Three of these spread inside the bore of a brass meter body and lift it by friction.
- Origin: top of the sliding jaw, at the inner screw; +x outward. The jaw's face runs from x = -3.8 to 17.5.
- Fastening points: M4 threads at x = 0 and 13, starting 2 mm down and ending 9.2 mm down; a 5.98 mm locating sleeve stands 1.8 mm proud round each.
- The gripper's axis is at x = -23.5 open and -17.5 closed. The other two fingers close at 120° and must not touch.
- Bores: 20 to 26 mm, at least 12 deep. The body's end face needs a stop.
- Load: 287 N per finger, pushing inward on the tip.
- Constant rubbing on brass, up to 100 °C.
- 1,800 a year.

Rubbing on brass decides the surface: 42CrMo4 milled from flat bar, the tip hardened and polished, then coated with titanium nitride.

The foot is 10 mm thick, with 8 mm counterbores 6 mm deep, so M4 × 12 screws get 6 mm of thread in the jaw. At the inner end a post rises to a shoulder at 15.2 mm, which stops the body's face. Above it the tip, 10 mm wide, goes 9.8 mm into the bore. Two facets leave a ridge about 1.3 mm wide, crowned to 9 mm radius. That is tighter than any of the bores, so each finger touches near its centre line. A cone at the top leads it in.

With the load at the very top the tip's root sees 2.8 N·m, 84 MPa on an 8 × 5 mm core. The nose is slanted at 30° each side, which keeps 0.8 mm between closed fingers.

The model, in build123d:

```python
"""Finger."""

from math import radians, tan
from build123d import *

EDGE = 0.2
LEAD = 0.3
SCREW_PITCH = 13
JAW_END = 17.5
SLEEVE_D = 6
SLEEVE_SEAT = 2
FINGER_HOLES = [(0, 0), (SCREW_PITCH, 0)]
FINGER_W, FINGER_T, FINGER_CORNER = 15, 10, 3
FINGER_NOSE, NOSE_W, NOSE_ANGLE = -15.2, 6.2, 30
FINGER_STEP, SHOULDER_H, STEP_FILLET = -8.4, 15.2, 4
TIP_H, TIP_W, TIP_R, TIP_CROWN, TIP_CORNER, TIP_FILLET = 25, 10, 9, -8.5, 1, 0.5
RIDGE_W = 1.6  # the crowned ridge that grips, between two facets
TIP_LEAD, TIP_BREAK, TIP_ANGLE, TIP_RUNOUT = 1, 0.4, 30, 0.15
CBORE_D, CBORE_DEPTH, M4_CLEAR = 8, 6, 4.5
SEAT_RUNOUT = 0.5
REAM_STOCK = 0.2
ON_FLOOR = (Align.CENTER, Align.CENTER, Align.MIN)


def turned(*profile):
    """A body of revolution about z from (radius, z) corners."""
    with BuildPart(mode=Mode.PRIVATE) as body:
        with BuildSketch(Plane.XZ):
            Polygon(*profile, align=None)
        revolve(axis=Axis.Z)
    return body.part


def seat(d, depth, mouth=EDGE):
    """A flat-bottomed hole along -z with a chamfered mouth."""
    return turned((0, 0), (d / 2 + mouth, 0), (d / 2, -mouth), (d / 2, -depth), (0, -depth))


def underside(*places, z=0):
    """Places for holes that are drilled upward."""
    return [Location((x, y, z), (180, 0, 0)) for x, y in places]


def nose_at(y):
    """Where the slanted faces of a finger's nose reach the half width y."""
    return FINGER_NOSE + (y - NOSE_W / 2) * tan(radians(NOSE_ANGLE))


def finger_plan():
    side = FINGER_W / 2
    half = [(JAW_END, side - FINGER_CORNER), (JAW_END - FINGER_CORNER, side), (nose_at(side), side), (FINGER_NOSE, NOSE_W / 2)]
    with BuildSketch(mode=Mode.PRIVATE) as plan:
        Polygon(*half, *[(x, -y) for x, y in reversed(half)], align=None)
    return plan.sketch


def tip_plan():
    """The gripping post: two facets rise to a crowned ridge, and the three closed ridges lie on one circle."""
    side, ridge = TIP_W / 2, RIDGE_W / 2
    flank, crest = (TIP_CROWN - TIP_R + (TIP_R ** 2 - y ** 2) ** 0.5 for y in (side, ridge))
    half = [(crest, ridge), (flank, side), (nose_at(side) - TIP_RUNOUT, side), (FINGER_NOSE - TIP_RUNOUT, NOSE_W / 2)]
    with BuildSketch(mode=Mode.PRIVATE) as plan:
        with BuildLine():
            Polyline(*half, *[(x, -y) for x, y in reversed(half)])
            ThreePointArc((crest, -ridge), (TIP_CROWN, 0), (crest, ridge))
        make_face()
        fillet(plan.vertices(), TIP_CORNER)
    return plan.sketch


slope = tan(radians(TIP_ANGLE))
with BuildPart() as finger:
    Box(3 * JAW_END, 2 * FINGER_W, SHOULDER_H, align=ON_FLOOR)
    extrude(tip_plan(), amount=TIP_H)
    shoulder = finger.faces().filter_by(Plane.XY).sort_by(Axis.Z)[1]
    fillet(shoulder.inner_wires()[0].edges(), TIP_FILLET)
    top = finger.faces().sort_by(Axis.Z)[-1]
    chamfer(top.edges(), TIP_BREAK, TIP_BREAK / slope, reference=top)
    extrude(finger_plan(), amount=2 * TIP_H, mode=Mode.INTERSECT)

    with BuildSketch(Plane.XZ):
        with Locations((FINGER_STEP, FINGER_T)):
            RectangleRounded(2 * JAW_END, TIP_H, STEP_FILLET, align=Align.MIN)
    extrude(amount=FINGER_W, both=True, mode=Mode.SUBTRACT)
    back = finger.faces().filter_by(Plane.XY).sort_by(Axis.Z)[1]
    chamfer(back.edges().sort_by(Axis.X)[-3:], EDGE)

    # The cone that leads the tip into a bore
    with BuildSketch(Plane.XZ):
        with Locations((TIP_CROWN - TIP_LEAD, TIP_H)):
            Polygon((-slope, 1), (3 * slope, -3), (3 * slope, 1), align=None)
    revolve(axis=Axis((TIP_CROWN - TIP_R, 0, 0), (0, 0, 1)), mode=Mode.SUBTRACT)

    with Locations([(x, y, FINGER_T) for x, y in FINGER_HOLES]):
        Hole(M4_CLEAR / 2)
        add(seat(CBORE_D, CBORE_DEPTH), mode=Mode.SUBTRACT)
    with Locations(underside(*FINGER_HOLES)):
        add(seat(SLEEVE_D - REAM_STOCK, SLEEVE_SEAT + SEAT_RUNOUT), mode=Mode.SUBTRACT)
        add(seat(SLEEVE_D, SLEEVE_SEAT, LEAD), mode=Mode.SUBTRACT)

result = finger.part
```
